Frame of a motor-driven slide, 850 mm long, bolted to a flat machine plate from below and returnable to its place. Datum: underside z = 0, centreline x = 0, motor end y = 0.

- Two 15 mm rails, 750 long from y = 98, at x = ±52.5, z = 33, parallel within 0.02. M4 screws from y = 118, pitch 60.
- Guide blocks overhang to x = ±69.5, undersides z = 37.3.
- Bearing housing, 76 wide, on z = 22: M6 at x = ±22.5, y = 55.5 and 69.5; 4 mm dowels between. Thrust 2,150 N, 31 above.
- End plates: M8 at x = ±69, z = 8, plus ±51, 26 (motor end) or ±38, 25.5 (far end); dowels ±22.5, 10.
- Carriage underside z = 61; its middle reaches down to z = 28.
- M3 sensors, adjustable along both sides.
- 600 a year.

The section is constant and 510 m a year is needed, so it is extruded in 6063-T6. Milling it from 170 x 61 bar would waste half of the metal and couldn't make the hollows.

Three hollows lighten it. Between them stand 12 mm ribs at x = ±22.5: the housing's seat is only 3 mm above the hollows, so its 12 mm deep threads and its dowels need the ribs.

Each rail lies against a shoulder 3 mm high, which passes 1.3 mm under the blocks. The underside is faced first; seats and shoulders are then milled in one set-up, which holds them parallel.

The side walls are 5 mm thick and the sensor T-slot is 4 deep. The wall swells inward behind the slot, leaving 3.5 mm instead of 1. An 8 mm hole on the -x side lets the square nuts in; on the other side they must go in before an end plate is fitted.

Underneath are fourteen M6 threads, and an 8 mm hole and slot 600 mm apart for locating pins.

The model, in build123d:

```python
"""Base."""

import math
from build123d import *

EDGE = 0.3  # chamfer at tapped and reamed holes and at small bores
DRILL_POINT = 118
PITCH = {2.5: 0.45, 3: 0.5, 4: 0.7, 5: 0.8, 6: 1, 8: 1.25}
TAP_DRILL = {3: 2.5, 4: 3.3, 5: 4.2, 6: 5, 8: 6.8}
RUN_OUT = 4  # pitches of drilled hole under a blind thread
DOWEL_PRESS_D, DOWEL_IN = 3.98, 10
DOWEL_DRILL, REAM_ROOM = 3.8, 0.5  # drilled hole under a reamed one
WIDTH = 170
FOOT_X, FOOT_Z = 80, 9  # bevel at the underside
SHOULDER_Z = 54  # the sides lean in from here
BASE_L = 850
WALL_Z, WALL_TOP_X, LIP_X = 61, 82.5, 79  # the wall's top: height, outer and inner edge
VEE_Z, VEE_DEPTH = 17, 1  # fine groove along each side
TEE_Z, TEE_MOUTH = 38, 3.4  # T-slot along each side, for the home and limit sensors
TEE_LIP, TEE_W, TEE_DEPTH = 1.5, 6, 4  # it takes M3 square nuts, DIN 562
TEE_BACK_Z = (31.5, 44.5)  # the wall swells behind it
TEE_ENTRY_D, TEE_ENTRY_Y = 8, 20  # the nuts go in here, on the -x side
BEAD_X, BEAD_Z, BEAD_EDGE = 77.5, (50, 54), 1.5  # stiffening bead inside the wall
WALL_X, GUTTER_X, GUTTER_Z = 80, 64, 20  # gutter between wall and rail
LEDGE_X, LEDGE_Z = 29, 32
FLOOR_X, FLOOR_Z = 22, 25
TROUGH_X, TROUGH_Z = 10, 23
SEAT_X, SEAT_Z = 44, 33  # rail seat: inner edge, height
KERB_Z = 36  # each rail lies against a shoulder of this height; both are milled in one set-up, parallel within 0.02
RIB_X, RIB_W = 22.5, 12  # ribs under the bearing housing's screws
HOLLOW_X, HOLLOW_Z, HOLLOW_R = 61, (3, 19), 3  # three hollows
DIE_R = 0.5  # corners of the extrusions
POCKET_W, POCKET_L, POCKET_Z, POCKET_R = 81, 86, 22, 6.5  # milled seat of the bearing housing
MOUNT_M, MOUNT_DEPTH, MOUNT_PITCH, MOUNT_COUNT = 6, 12, 120, 7  # tapped in the underside
LOCATOR_D, LOCATOR_DEPTH, LOCATOR_END, LOCATOR_SLOT = 8, 8, 125, 4  # 8 H7 hole and slot in the underside
END_UPPER, END_LOWER = (51, 26), (69, 8)  # x, z of the screws into the base
FAR_UPPER = (38, 25.5)  # at the far end the upper screws pass inside the last rail screws
END_M = 8
END_TAP_DEPTH = 22
END_DOWEL_Z = 10
RAIL_X = 52.5
RAIL_Y = 98
RAIL_W = 15
RAIL_PITCH, RAIL_FIRST, RAIL_HOLES = 60, 20, 13
RAIL_M = 4
RAIL_TAP_DEPTH = 8
HOUSING_Y = 49
HOUSING_L = 27
HOUSING_M = 6
HOUSING_SCREW_PITCH = 14
HOUSING_TAP_DEPTH = 12
KERB_X = RAIL_X + RAIL_W / 2
SIDES = (-1, 1)


def row_of(middle, pitch, count):
    return [middle + pitch * (k - (count - 1) / 2) for k in range(count)]


MOTOR_END_SCREWS = [(s * x, z) for s in SIDES for x, z in (END_UPPER, END_LOWER)]
FAR_END_SCREWS = [(s * x, z) for s in SIDES for x, z in (FAR_UPPER, END_LOWER)]
END_DOWELS = [(s * RIB_X, END_DOWEL_Z) for s in SIDES]
RAIL_SCREWS = [(s * RAIL_X, RAIL_Y + RAIL_FIRST + k * RAIL_PITCH) for s in SIDES for k in range(RAIL_HOLES)]
MOUNT_HOLES = [(s * END_LOWER[0], y) for s in SIDES for y in row_of(BASE_L / 2, MOUNT_PITCH, MOUNT_COUNT)]
HOUSING_SCREWS = [(s * RIB_X, y) for s in SIDES for y in row_of(HOUSING_L / 2, HOUSING_SCREW_PITCH, 2)]
HOUSING_DOWELS = [(s * RIB_X, HOUSING_L / 2) for s in SIDES]
TEE_ENTRY = (-WIDTH / 2, TEE_ENTRY_Y, TEE_Z)
ALONG_Y = (-90, 0, 0)  # turns a piece's z to +y
AGAINST_Y = (90, 0, 0)  # turns a piece's z to -y
AGAINST_X = (0, -90, 0)  # turns a piece's z to -x
DOWNWARD = (180, 0, 0)


def both_halves(half):
    """A closed outline from its right half, which runs upward."""
    return [*half, *[(-x, z) for x, z in reversed(half)]]


def turned(*corners):
    """The solid that an outline of (radius, z) gives about z."""
    with BuildPart() as solid:
        with BuildSketch(Plane.XZ):
            with BuildLine():
                Polyline(*corners, close=True)
            make_face()
        revolve(axis=Axis.Z)
    return solid.part


def point_of(d):
    """Length of a twist drill's point."""
    return d / 2 / math.tan(math.radians(DRILL_POINT / 2))


def drilled(d, depth):
    """A blind hole with its drill point, from z = 0 down."""
    return turned((0, 0), (d / 2, 0), (d / 2, -depth), (0, -depth - point_of(d)))


def tapped(m, depth):
    """A blind thread with its run-out and drill point, from z = 0 down."""
    core, floor = TAP_DRILL[m], depth + RUN_OUT * PITCH[m]
    return turned((0, 0), (m / 2 + EDGE, 0), (m / 2, -EDGE), (m / 2, -depth), (core / 2, -depth), (core / 2, -floor), (0, -floor - point_of(core)))


def reamed(d, depth):
    """A blind dowel hole with the drilled hole under it, from z = 0 down."""
    core, floor = DOWEL_DRILL, depth + REAM_ROOM
    return turned((0, 0), (d / 2 + EDGE, 0), (d / 2, -EDGE), (d / 2, -depth), (core / 2, -depth), (core / 2, -floor), (0, -floor - point_of(core)))


def base_section(stock=0):
    """The base's extrusion, with so much stock on the underside, the rail seats and their shoulders."""
    side, kerb = WIDTH / 2, KERB_X - stock
    outside = [(FOOT_X - stock * (side - FOOT_X) / FOOT_Z, -stock), (side, FOOT_Z), (side, VEE_Z - VEE_DEPTH), (side - VEE_DEPTH, VEE_Z),
               (side, VEE_Z + VEE_DEPTH), (side, SHOULDER_Z), (WALL_TOP_X, WALL_Z)]
    wall = [(LIP_X, WALL_Z), (LIP_X, BEAD_Z[1] + BEAD_EDGE), (BEAD_X, BEAD_Z[1]), (BEAD_X, BEAD_Z[0]), (WALL_X, BEAD_Z[0] - BEAD_EDGE),
            (WALL_X, TEE_BACK_Z[1] + BEAD_EDGE), (BEAD_X, TEE_BACK_Z[1]), (BEAD_X, TEE_BACK_Z[0]), (WALL_X, TEE_BACK_Z[0] - BEAD_EDGE), (WALL_X, GUTTER_Z)]
    seat = [(GUTTER_X, GUTTER_Z), (GUTTER_X, KERB_Z), (kerb, KERB_Z), (kerb, SEAT_Z + stock), (SEAT_X, SEAT_Z + stock), (SEAT_X, LEDGE_Z)]
    floor = [(LEDGE_X, LEDGE_Z), (FLOOR_X, FLOOR_Z), (TROUGH_X, FLOOR_Z), (TROUGH_X, TROUGH_Z)]
    rib_out, hollow_h, hollow_mid = RIB_X + RIB_W / 2, HOLLOW_Z[1] - HOLLOW_Z[0], sum(HOLLOW_Z) / 2
    with BuildSketch() as section:
        Polygon(*both_halves(outside + wall + seat + floor), align=None)
        fillet([v for v in section.vertices() if abs(v.Y - GUTTER_Z) < 0.01], HOLLOW_R)
        fillet([v for v in section.vertices() if v.Y < -0.01 or v.Y > WALL_Z - 0.01], DIE_R)
        with Locations(*[(s * (side - TEE_LIP), TEE_Z) for s in SIDES]):
            Rectangle(2 * TEE_LIP, TEE_MOUTH, mode=Mode.SUBTRACT)
        with Locations(*[(s * (side - (TEE_LIP + TEE_DEPTH) / 2), TEE_Z) for s in SIDES]):
            RectangleRounded(TEE_DEPTH - TEE_LIP, TEE_W, DIE_R, mode=Mode.SUBTRACT)
        with Locations((0, hollow_mid)):
            RectangleRounded(2 * RIB_X - RIB_W, hollow_h, HOLLOW_R, mode=Mode.SUBTRACT)
        with Locations(*[(s * (rib_out + HOLLOW_X) / 2, hollow_mid) for s in SIDES]):
            RectangleRounded(HOLLOW_X - rib_out, hollow_h, HOLLOW_R, mode=Mode.SUBTRACT)
    return section.sketch


with BuildPart() as base:
    with BuildSketch(Plane.XZ):
        add(base_section())
    extrude(amount=-BASE_L)
    with Locations(Location(TEE_ENTRY, AGAINST_X)):
        add(drilled(TEE_ENTRY_D, TEE_DEPTH), mode=Mode.SUBTRACT)
    with BuildSketch(Plane.XY.offset(POCKET_Z)):
        RectangleRounded(POCKET_W, 2 * POCKET_L, POCKET_R)
    extrude(amount=KERB_Z - POCKET_Z, mode=Mode.SUBTRACT)
    with Locations(*[(x, y, SEAT_Z) for x, y in RAIL_SCREWS]):
        add(tapped(RAIL_M, RAIL_TAP_DEPTH), mode=Mode.SUBTRACT)
    with Locations(*[(x, HOUSING_Y + y, POCKET_Z) for x, y in HOUSING_SCREWS]):
        add(tapped(HOUSING_M, HOUSING_TAP_DEPTH), mode=Mode.SUBTRACT)
    with Locations(*[(x, HOUSING_Y + y, POCKET_Z) for x, y in HOUSING_DOWELS]):
        add(reamed(DOWEL_PRESS_D, DOWEL_IN), mode=Mode.SUBTRACT)
    for y, facing, screws in ((0, AGAINST_Y, MOTOR_END_SCREWS), (BASE_L, ALONG_Y, FAR_END_SCREWS)):
        with Locations(*[Location((x, y, z), facing) for x, z in screws]):
            add(tapped(END_M, END_TAP_DEPTH), mode=Mode.SUBTRACT)
        with Locations(*[Location((x, y, z), facing) for x, z in END_DOWELS]):
            add(reamed(DOWEL_PRESS_D, DOWEL_IN), mode=Mode.SUBTRACT)
    with Locations(*[Location((x, y, 0), DOWNWARD) for x, y in MOUNT_HOLES]):
        add(tapped(MOUNT_M, MOUNT_DEPTH), mode=Mode.SUBTRACT)
    with BuildSketch():
        with Locations((RIB_X, LOCATOR_END)):
            Circle(LOCATOR_D / 2)
        with Locations((RIB_X, BASE_L - LOCATOR_END)):
            SlotCenterToCenter(LOCATOR_SLOT, LOCATOR_D, rotation=90)
    extrude(amount=LOCATOR_DEPTH, mode=Mode.SUBTRACT)
    chamfer([e for e in base.edges(Select.LAST) if e.bounding_box().max.Z < 0.01], EDGE)

result = base.part
```
